A toggle clamp's piston rod drives its link through this clevis. Take the link pin's axis as datum: the pin is 12 mm across and 36 mm long, and must not turn. The link is 7.8 mm thick with a 10.5 mm end radius. A guide roller runs on each end of the pin, starting 8.55 mm from the middle. The rod's M10 thread enters from behind and clamps a 14 mm wide steel flag, which must not turn, with its front face 46.5 mm from the pin. In front, a round stop meets the clevis 11 mm from the pin, and a 4.5 mm plunger passes through to the link. The rollers' track lies 11 mm above the pin. The link pushes up with as much as 28.6 kN; at about 14 kN pin and rollers have sprung some 0.07 mm, and from there the clevis must share the load. Air adds 2.3 kN along the rod. Yearly need: 2,000.

The clevis is milled from tempered 42CrMo4 bar, which is strong enough without hardening after the eyes are reamed.

It is 16.8 mm wide, leaving 0.15 mm to each roller, and its 8 mm slot gives the link 0.2 mm of play. The slot is open at the nose, so the plunger reaches the link. Its floor is 12 mm from the pin, clear of the link's end. The eyes are 11.97 mm, a press fit that stops the pin turning. Even if the cheeks took all 28.6 kN, they would bear 28,600 / (2 × 12 × 4.0) = 298 MPa.

The back stands 10.93 mm above the pin, 0.07 mm short of the track, so it lands just as the rollers reach their share. That height is held to the eyes within a 0.02 mm tolerance.

Behind the fork the body narrows to 15 mm. A 1 mm deep key slot in its end stops the flag turning, and the M10 thread is 16 mm deep.

The model, in build123d:

```python
"""Clevis."""

from build123d import *

M10 = (10, 1.5, 8.5)
LEAD_IN = 0.4  # chamfer at the mouths of holes
PIN_D = 12
EYE_R = 10.5
FORK_W = 16.8
FORK_GAP = 8
ROLLER_D = 22
CLEVIS_NOSE, CLEVIS_BACK, CLEVIS_L, CLEVIS_SLOT, CLEVIS_TAIL_H = 11, ROLLER_D / 2 - 0.07, 46.5, 12, 15
CLEVIS_THREAD, CLEVIS_DRILL, CLEVIS_GRIP = 16, 30, 0.03
FLAG_W = 14
FLAG_KEY = 1
FLAG_PLAY = 0.35


def outline(*corners):
    """A flat figure through corners (u, v), or (u, v, radius) where it is rounded."""
    with BuildSketch() as figure:
        Polygon(*[corner[:2] for corner in corners], align=None)
        for u, v, *radius in corners:
            if any(radius):
                fillet(figure.vertices().sort_by_distance((u, v, 0))[0], radius[0])
    return figure.sketch


def window(u0, u1, v0, v1, radius=0):
    """A rectangle between its edges."""
    with BuildSketch() as figure:
        with Locations(((u0 + u1) / 2, (v0 + v1) / 2)):
            RectangleRounded(u1 - u0, v1 - v0, radius) if radius else Rectangle(u1 - u0, v1 - v0)
    return figure.sketch


def turned(*points):
    """A round body about Z from its half section (radius, z)."""
    with BuildPart() as body:
        with BuildSketch(Plane.XZ):
            Polygon(*points, align=None)
        revolve(axis=Axis.Z)
    return body.part


def bore(at, outward, *steps, mouth=LEAD_IN):
    """Cuts a stepped hole (diameter, depth), with a chamfered mouth, into the part being built."""
    points, top = [(0, 0), (steps[0][0] / 2 + mouth, 0)], mouth
    for d, depth in steps:
        points += [(d / 2, -top), (d / 2, -depth)]
        top = depth
    add(Plane(at, z_dir=outward).location * turned(*dict.fromkeys(points), (0, -top)), mode=Mode.SUBTRACT)


def tapped(at, outward, thread, length, drilled):
    bore(at, outward, (thread[0], length), (thread[2], drilled))


def clevis_outline():
    """Side view of the clevis, about its pin."""
    tail, end = CLEVIS_TAIL_H / 2, CLEVIS_L + FLAG_KEY

    def half(high):
        return [(-CLEVIS_NOSE, high, 6), (CLEVIS_SLOT, high, 7), (CLEVIS_SLOT + 8, tail, 7), (end, tail, 0)]

    return outline(*[(u, -v, r) for u, v, r in half(EYE_R)], *half(CLEVIS_BACK)[::-1])


with BuildPart() as part:
    with BuildSketch(Plane.YZ):
        add(clevis_outline())
    extrude(amount=FORK_W / 2, both=True)
    with BuildSketch(Plane.XY):
        add(window(-FORK_GAP / 2, FORK_GAP / 2, -2 * EYE_R, CLEVIS_SLOT))
        add(window(-(FLAG_W + FLAG_PLAY) / 2, (FLAG_W + FLAG_PLAY) / 2, CLEVIS_L, CLEVIS_L + FLAG_KEY))
    extrude(amount=EYE_R + 1, both=True, mode=Mode.SUBTRACT)
    for k in (-1, 1):
        bore((k * FORK_W / 2, 0, 0), (k, 0, 0), (PIN_D - CLEVIS_GRIP, FORK_W / 2))
    tapped((0, CLEVIS_L, 0), (0, 1, 0), M10, CLEVIS_THREAD, CLEVIS_DRILL)

result = part.part
```
